- In a wheeled robot's suspension, this piece backs a rubber bump stop against the deck above, and keeps the coil spring round it from wandering.
- Datum: the deck's underside, on the axis of a vertical 9 mm rod that passes right through.
- The rubber stop's upper face lies 30.8 mm below the deck. The stop is 17 mm across, with the rod in its bore.
- The spring surrounds the piece: 19.2 mm inside, with its upper end on the deck.
- Load: about 450 N of compression in a hard bump, shock included.
- Indoors, dry, under a cover.
- 2,000 a year, two to a robot.

The piece only has to be a stiff spacer, so it is a length of 6061-T6 tube, sawn and tumbled, with nothing else machined.

It is 30.8 mm long, which fills the space between the deck and the rubber. The 10 mm bore passes the 9 mm rod with 0.5 mm all round. The outside is 16 mm: that leaves 1.6 mm to the spring, close enough to guide it without rubbing when it stands straight.

The 3 mm wall gives π/4 × (16² − 10²) = 123 mm² of end face. A 450 N bump is then 3.7 MPa, which is little for the aluminium. The wall is there for the rubber, which a thin edge would cut.

The model, in CadQuery:

```python
"""Buffer sleeve. It backs the upper buffer against the deck, and guides the spring.
Origin at its lower end, on the rubber, 30.8 mm below the deck; z points up to the deck."""

import math
import cadquery as cq

BODY_FOOT = 190
PIVOT_Y = -72
PIVOT_Z = 140
BUMP = 5.5
ROD_Y = 36
BUFFER_D = 17
BUFFER_L = 8
SLEEVE = (16, 3)


def tan(degrees):
    return math.tan(math.radians(degrees))


STOP_ARM = ROD_Y + BUFFER_D / 2 - PIVOT_Y
SLEEVE_FOOT = round(PIVOT_Z + STOP_ARM * tan(BUMP), 1) + BUFFER_L

result = (
    cq.Workplane("XY")
    .circle(SLEEVE[0] / 2)
    .circle(SLEEVE[0] / 2 - SLEEVE[1])
    .extrude(BODY_FOOT - SLEEVE_FOOT)
)
```
